Four of these feed hot secondary air into the smoke above a wood fire: 6,000 a year. Each spans two steel walls and draws air from the channels behind both. Measure from the left wall's inner face.

The left wall is 3 mm thick, with a 22.4 mm hole. A key, 3 mm wide, juts in to 9 mm from the hole's centre, on the front side and 5° below horizontal. The right wall's inner face is at 500 mm; it is 3 mm thick, with a 23 mm hole.

The part must be held lengthwise at the left, yet be free to grow through about 600 K. It must come out by hand after a twist of 50°. A tab behind it, held by a 3.2 mm split pin running front to back at 4 mm, stops it turning back. Air should leave forwards, 30° below horizontal, through about 160 mm² spread over the span. A light baffle, 13 N over all four, rests on top.

Flame and scale rule out mild steel, so I take stainless 304 tube, 22 x 1.5 mm, from stock. It is sawn to 518 mm, which reaches 6 mm beyond each wall. Over 600 K it grows about 5.5 mm, and slides through the right wall.

A row of 23 holes of 3 mm at 20 mm pitch gives 163 mm². The bore is 284 mm² and is fed from both ends, so the jets meter the air and the tube does not. The holes run from 30 to 470 mm between the walls.

At the left end an L-shaped keyway, 4 mm wide, lets the key in from the end and then runs round the tube for the 50° twist. The key then holds the tube lengthwise. Jets and keyway are cut in one set-up, so that the locked position also aims the air. The 3.2 mm pin hole, 13 mm from the left end, is drilled in a jig.

CAD program (CadQuery, mm):

```python
"""Air tube. Its right end is pushed into its channel at a tilt; the left is raised, slid over the key, twisted to the keyway's end and pinned.
z runs rightward from the tube's left end, so the left wall's inner face is at z = 9; the jets face +x."""

from math import radians, sin
import cadquery as cq

SHEET = 1
HEAVY = 3
CHANNEL_X = 250
TUBE_D, TUBE_WALL, TUBE_L = 22, 1.5, 518
TUBE_IN = 6
KEY_TURN = 50
KEYWAY_W = 4
KEYWAY_L = 14
KEYWAY_DEEP = 5.5
COTTER_HOLE = 3.2
COTTER_AT = 4
JET_D, JET_PITCH, JETS, JET_DIP = 3, 20, 23, 30

KEYWAY_Z = TUBE_IN + HEAVY / 2
KEYWAY_ENTRY = (TUBE_D - TUBE_WALL) / 2 * sin(radians(KEY_TURN / 2))
COTTER_Z = TUBE_IN + HEAVY + COTTER_AT

JET_Z = [TUBE_IN + HEAVY + CHANNEL_X + (i - JETS // 2) * JET_PITCH for i in range(JETS)]

jets = (
    cq.Workplane("YZ")
    .pushPoints([(0, z) for z in JET_Z])
    .circle(JET_D / 2)
    .extrude(TUBE_D / 2 + SHEET)
)

keyway_floor = cq.Workplane("YZ", origin=(TUBE_D / 2 - KEYWAY_DEEP, 0, 0))
keyway = (
    keyway_floor.center(0, KEYWAY_Z)
    .slot2D(KEYWAY_L, KEYWAY_W)
    .extrude(KEYWAY_DEEP + SHEET)
)
keyway_entry = (
    keyway_floor.center(KEYWAY_ENTRY, 0)
    .rect(KEYWAY_W, 2 * KEYWAY_Z)
    .extrude(KEYWAY_DEEP + SHEET)
)

cotter = (
    cq.Workplane("YZ", origin=(0, 0, COTTER_Z))
    .circle(COTTER_HOLE / 2)
    .extrude(TUBE_D, both=True)
    .rotate((0, 0, 0), (0, 0, 1), -JET_DIP)
)

tube = (
    cq.Workplane("XY")
    .circle(TUBE_D / 2)
    .circle(TUBE_D / 2 - TUBE_WALL)
    .extrude(TUBE_L)
    .cut(jets)
    .cut(keyway.union(keyway_entry))
    .cut(cotter)
)

result = tube
```
